The zero key of a height gauge is pressed before every job, often with oily fingers. It works straight onto the circuit board. Heights are from the board's front.

- The housing's front wall lies from 7.4 to 9.4 mm. Its opening is 10.8 x 5.8 mm, with rounded corners.
- Two housing ribs, 1.2 mm wide, run 7.5 mm left and right of the key's centre. They end 0.9 mm above the board and are there to hold the key.
- The display's frame begins 4.8 mm below the key's centre.
- Pressed, the key must bridge two copper combs under its middle, on an area of at least 7 x 3.5 mm, after 0.5 to 0.8 mm of travel.
- It returns by itself, can't fall out, and is felt without looking.
- 2,000 a year.

One piece of silicone can be button, return spring and contact carrier, so I compression mould it.

The rim is 16.1 x 9.1 mm and 1 mm thick. The ribs leave 0.9 mm, so they squeeze it onto the board, and it stays clear of the display's frame. From the rim a thin sloping skirt, 0.6 mm across at its foot, carries the button. It folds under the finger and lifts the key again.

Under the middle a block of 7.5 x 3.7 mm hangs 0.6 mm above the board, which sets the travel. Its face carries the carbon that bridges the combs. A channel 1 mm wide and 0.3 mm high runs out under the rim, so air can leave as the skirt folds.

The button tapers slightly to 10.3 x 5.3 mm, leaving about 0.2 mm all round in the opening. It is 10.4 mm high and so stands 1 mm proud, with a 0.5 mm rounded edge.

The part in CadQuery (millimetres):

```python
"""Zero key."""

import cadquery as cq

FRONT = 11
ZERO_KEY = (10.5, 5.5)
KEY_PROUD = 1
KEY_STROKE = 0.6
KEY_RIM = 1
BOARD_T = 1.6


def plate(width, height, thickness, radius=0.5):
    return (
        cq.Workplane("XY")
        .box(width, height, thickness, centered=(True, True, False))
        .edges("|Z")
        .fillet(radius)
    )


def skirt(width, height, sections):
    """Straight-sided loft through rounded rectangles, given as (z, grow)"""
    outlines = [
        cq.Sketch()
        .rect(width + 2 * grow, height + 2 * grow)
        .vertices()
        .fillet(1 + grow)
        .moved(cq.Location((0, 0, z)))
        for z, grow in sections
    ]
    return cq.Workplane("XY").placeSketch(*outlines).loft(ruled=True)


def key_hollow(width, height):
    """The room under a key's skirt, round its contact, and its air channel"""
    contact = plate(width - 3, height - 1.8, 2).translate((0, 0, KEY_STROKE))
    channel = cq.Workplane("XY").box(1, height + 5, 0.3, centered=(True, True, False))
    return (
        skirt(width, height, ((0, 1), (KEY_RIM, 1), (2.5, -0.4)))
        .cut(contact)
        .union(channel)
    )


def rubber_key(width, height):
    sections = ((KEY_RIM, 1.6), (3, 0), (FRONT + KEY_PROUD - BOARD_T, -0.1))
    return (
        plate(width + 5.6, height + 3.6, KEY_RIM, 1.5)
        .union(skirt(width, height, sections))
        .edges(">Z")
        .fillet(0.5)
        .cut(key_hollow(width, height))
    )


result = rubber_key(*ZERO_KEY)
```
